The rear end of a servo motor carries a bearing, a brake, the encoder's cavity and two connectors. Distances run rearward from its joint with the 142 mm body, whose corners are recessed 23 mm (R12 inside, R6 outside); y is up, and x runs to the right as seen from the body.

- Body: bore 130 mm; M6 threads at (±63, ±39); 4 mm dowel at (-65, 28).
- Bearing 52 x 15, sliding, from 2.5 to 17.5 mm; its cap seats at 22.5 mm on three M4 at radius 34 (30°, 150°, 270°).
- Brake, 104 mm across with a flat 45 mm below the axis for the leads, 40 N m, on the joint plane: three M5 on a 90 mm circle (90°, 210°, 330°).
- Leads: grommet for a 30 x 12 slot in a 3 mm panel at (0, -49).
- Encoder, 53 mm across, ends at 59.5 mm; plugs beside it.
- Connectors on top at x = ±21, 41.5 mm back: 41.3 mm flanges, M3 at 31.75 mm square, 31.8 mm bodies.
- M4 for earth at (23, -37) and a cable tie at (43, 2).
- Rear cover: four M4 at radius 66.5 (45°, 135°, 225°, 315°).
- IP65; 500 a year.

A wall with a room behind it answers most of this list. I machine it from 6061 square bar: turned on both sides for the seats, then milled for the outline, ports and holes. At 500 a year that avoids a casting tool.

The wall is 22.5 mm thick, enough for the bearing and its cap's spigot. The seat is 52.02 mm, so the bearing can slide, and its long lead-in helps the housing find the bearing blind. A shallow 104.06 mm pilot centres the brake.

The cavity is 116 mm across. The piece is 72.5 mm long, with an 8 mm spigot in front of the joint and 64.5 mm behind it, which leaves 2.35 mm behind the connector flanges. The 32.5 mm ports go 28 mm deep, just enough to break fully into the round cavity. An 18 mm wide pocket thins the wall to the grommet's 3 mm.

The M6 screws are sunk 20.5 mm, so 60 mm screws reach the body. O-ring grooves lie on the spigot and in the rear face. It is anodised black, with earth and joint faces, screw seats and threads bare: the connector shells sit on gaskets and are earthed through their screws.

CAD program (FreeCAD, mm):

```python
"""Rear housing.

z = 0 is the joint face and z points forward, into the body, so distances rearward are negative here.
"""

import math

import FreeCAD as App
import Part
from FreeCAD import Vector

THREADS = {3: (0.5, 2.5), 4: (0.7, 3.3), 5: (0.8, 4.2), 6: (1, 5), 12: (1.75, 10.2)}  # pitch, tap drill
CLEARANCE = {3: 3.4, 4: 4.5, 5: 5.5, 6: 6.6}
DRILL_POINT, REAM_STOCK, REAM_ROOM = 140, 0.2, 1
LEAD_IN = 0.5
EDGE_BREAK = 0.3
FRAME = 142
RECESS, RECESS_R, LOBE_R = 23, 12, 6  # the four corner recesses, which leave room for the mounting bolts
FLANGE_T = 15
HOUSING_L = 246.5
REAR_L = 64.5
X_HOUSING = -FLANGE_T
X_REAR = X_HOUSING - HOUSING_L
REGISTER, SPIGOT_L, SPIGOT_PLAY = 130, 8, 0.08
GLAND_DEEP = 1.5
GLAND_W = 2.65
GLAND_AT = 2.5
BODY_SCREWS = [(sx * 63, sy * 39) for sx, sy in ((1, 1), (-1, 1), (-1, -1), (1, -1))]
BODY_SCREW = 6
COUNTERBORE = 11
REAR_SINK = 20.5
REAR_DOWEL = (-65, 28)
DOWEL_SLIP = 4.1
DOWEL_ROOM = 7
BRAKE_D = 104
BRAKE_PCD = 90
BRAKE_SCREWS = (90, 210, 330)
BRAKE_SCREW = 5
BRAKE_THREAD = 12
SPIGOT_BORE, BRAKE_PILOT_L, BRAKE_PILOT_PLAY = 120, 2, 0.06
WALL_T, CAVITY_D = 22.5, 116
REAR_BEARING = (25, 52, 15)
BEARING_LEAD = (1.5, 1)  # the seat picks up the bearing 17.5 before home; the brake's spline, the spigot and the dowel follow in turn
WAY, WAY_POCKET = (0, -49), (36, 18)  # the cable way, in line with the brake's flat
GROMMET_HOLE = (30, 12)
GROMMET_PANEL = 3
EARTH_AT = (43.5, -58)
EARTH_SCREW = 4
EARTH_THREAD = 9
TIE_SCREW_AT = (43, 2)
TIE_SCREW = 4
CAP_SCREW_R = 34
CAP_SCREWS = (30, 150, 270)
CAP_SCREW = 4
CAP_THREAD = 9
COVER_GLAND_D = 119
COVER_SCREW_R = 66.5
COVER_SCREW = 4
COVER_THREAD = 9
X_SOCKETS, SOCKET_Y = -303, 21
SOCKET_HOLES = 31.75
PORT_D = 32.5
PORT_DEEP = 28
SOCKET_SCREW = 3
SOCKET_THREAD = 7.5

FORWARD = App.Rotation(Vector(1, 0, 0), 180)  # turns a hole that runs down to run up
INWARD = App.Rotation(Vector(1, 0, 0), -90)  # turns a hole that runs down to run along -y


def polar(r, angle):
    return r * math.cos(math.radians(angle)), r * math.sin(math.radians(angle))


def circle_of(r, angles):
    return [polar(r, a) for a in angles]


COVER_SCREWS = circle_of(COVER_SCREW_R, range(45, 360, 90))
SOCKET_CORNERS = [(sx * SOCKET_HOLES / 2, sy * SOCKET_HOLES / 2) for sx in (-1, 1) for sy in (-1, 1)]


def half_section(points):
    """A face to revolve about Z, from (radius, z) points."""
    corners = [Vector(x, 0, z) for x, z in points]
    return Part.Face(Part.makePolygon(corners + corners[:1]))


def turned(points):
    return half_section(points).revolve(Vector(0, 0, 0), Vector(0, 0, 1), 360)


def arc(x, y, r, start, end):
    points = [Vector(x, y, 0) + Vector(*polar(r, a), 0) for a in (start, (start + end) / 2, end)]
    return Part.Arc(*points).toShape()


def line(start, end):
    return Part.makeLine(Vector(*start, 0), Vector(*end, 0))


def drill_point(d):
    return d / 2 / math.tan(math.radians(DRILL_POINT / 2))


def drilled_depth(d, tapped):
    """Full diameter of the tap drill: three pitches past the thread."""
    return tapped + 3 * THREADS[d][0]


def tapped_hole(d, tapped):
    """A blind thread that runs down from z = 0."""
    core, deep = THREADS[d][1], drilled_depth(d, tapped)
    return turned([(0, 0), (d / 2, 0), (d / 2, -tapped), (core / 2, -tapped), (core / 2, -deep), (0, -deep - drill_point(core))])


def reamed_hole(d, deep):
    """A blind dowel hole that runs down from z = 0; its drill goes a little further."""
    core, drilled = d - REAM_STOCK, deep + REAM_ROOM
    return turned([(0, 0), (d / 2, 0), (d / 2, -deep), (core / 2, -deep), (core / 2, -drilled), (0, -drilled - drill_point(core))])


def placed(tool, points, rotation=App.Rotation()):
    """Copies of a tool, one at each point."""
    return [tool.transformed(App.Placement(Vector(*p), rotation).toMatrix()) for p in points]


def body_outline():
    side, step = FRAME / 2, FRAME / 2 - RECESS
    quarter = [
        line((side, LOBE_R - step), (side, step - LOBE_R)),
        arc(side - LOBE_R, step - LOBE_R, LOBE_R, 0, 90),
        line((side - LOBE_R, step), (step + RECESS_R, step)),
        arc(step + RECESS_R, step + RECESS_R, RECESS_R, 270, 180),
        line((step, step + RECESS_R), (step, side - LOBE_R)),
        arc(step - LOBE_R, side - LOBE_R, LOBE_R, 0, 90),
    ]
    edges = [e.rotated(Vector(0, 0, 0), Vector(0, 0, 1), turn) for turn in range(0, 360, 90) for e in quarter]
    return Part.Face(Part.Wire(edges))


def slot(width, height):
    """A slot along x, centred on the origin."""
    r = height / 2
    x = width / 2 - r
    return Part.Face(Part.Wire([line((-x, -r), (x, -r)), arc(x, 0, r, -90, 90), line((x, r), (-x, r)), arc(-x, 0, r, 90, 270)]))


def spigot(z, way):
    """Outline of a spigot with its O-ring groove, from its root at z to its end."""
    r, floor = (REGISTER - SPIGOT_PLAY) / 2, REGISTER / 2 - GLAND_DEEP
    points = [(r, 0), (r, GLAND_AT), (floor, GLAND_AT), (floor, GLAND_AT + GLAND_W), (r, GLAND_AT + GLAND_W), (r, SPIGOT_L - LEAD_IN), (r - LEAD_IN, SPIGOT_L)]
    return [(x, z + way * h) for x, h in points]


def mouth(d, z, way, deep=LEAD_IN, wide=LEAD_IN):
    """The lead-in of a bore that opens at z and runs the given way."""
    return [(d / 2 + wide, z), (d / 2, z + way * deep)]


BRAKE_PILOT_D = BRAKE_D + BRAKE_PILOT_PLAY
REAR_SEAT_D = REAR_BEARING[1] + 0.02
WALL_BORE = [
    *mouth(SPIGOT_BORE, SPIGOT_L, -1), (SPIGOT_BORE / 2, BRAKE_PILOT_L), *mouth(BRAKE_PILOT_D, BRAKE_PILOT_L, -1),
    (BRAKE_PILOT_D / 2, 0), *mouth(REAR_SEAT_D, 0, -1, *BEARING_LEAD),
]
CAVITY = [*mouth(CAVITY_D, -REAR_L, 1), (CAVITY_D / 2, -WALL_T), *mouth(REAR_SEAT_D, -WALL_T, 1)]
PORTS = [(side * SOCKET_Y, X_SOCKETS - X_REAR) for side in (1, -1)]  # across, along
PORT_SCREWS = [(x + a, z + b) for x, z in PORTS for a, b in SOCKET_CORNERS]

rear = body_outline().extrude(Vector(0, 0, -REAR_L))
rear = rear.makeChamfer(EDGE_BREAK, [e for e in rear.Edges if e.CenterOfMass.z < -REAR_L + 0.01])
rear = rear.fuse(turned([(0, 0), *spigot(0, 1), (0, SPIGOT_L)])).removeSplitter()
rear = rear.cut(turned([(0, SPIGOT_L), *WALL_BORE, *CAVITY[::-1], (0, -REAR_L)]))

# groove for the cover's O-ring
groove = Part.makeCylinder(COVER_GLAND_D / 2 + GLAND_W, GLAND_DEEP, Vector(0, 0, -REAR_L))
groove = groove.cut(Part.makeCylinder(COVER_GLAND_D / 2, GLAND_DEEP, Vector(0, 0, -REAR_L)))
rear = rear.cut(groove)

for size, floor in ((WAY_POCKET, GROMMET_PANEL - WALL_T), (GROMMET_HOLE, -WALL_T)):  # the cable way
    rear = rear.cut(slot(*size).translated(Vector(*WAY, floor)).extrude(Vector(0, 0, BRAKE_PILOT_L - floor)))

holes = placed(tapped_hole(BRAKE_SCREW, BRAKE_THREAD), [(*at, 0) for at in circle_of(BRAKE_PCD / 2, BRAKE_SCREWS)])
holes += placed(reamed_hole(DOWEL_SLIP, DOWEL_ROOM), [(*REAR_DOWEL, 0)])
for at in BODY_SCREWS:
    holes.append(Part.makeCylinder(CLEARANCE[BODY_SCREW] / 2, REAR_L + 1, Vector(*at, -REAR_L)))
    holes.append(Part.makeCylinder(COUNTERBORE / 2, REAR_SINK, Vector(*at, -REAR_L)))
holes += placed(tapped_hole(COVER_SCREW, COVER_THREAD), [(*at, -REAR_L) for at in COVER_SCREWS], FORWARD)
holes += placed(tapped_hole(CAP_SCREW, CAP_THREAD), [(*at, -WALL_T) for at in circle_of(CAP_SCREW_R, CAP_SCREWS)], FORWARD)
for at, d in ((polar(*EARTH_AT), EARTH_SCREW), (TIE_SCREW_AT, TIE_SCREW)):
    holes += placed(tapped_hole(d, EARTH_THREAD), [(*at, -WALL_T)], FORWARD)
for x, z in PORTS:
    holes.append(Part.makeCylinder(PORT_D / 2, PORT_DEEP, Vector(x, FRAME / 2, z), Vector(0, -1, 0)))
holes += placed(tapped_hole(SOCKET_SCREW, SOCKET_THREAD), [(x, FRAME / 2, z) for x, z in PORT_SCREWS], INWARD)

result = rear.cut(holes).removeSplitter()
Part.show(result)
```
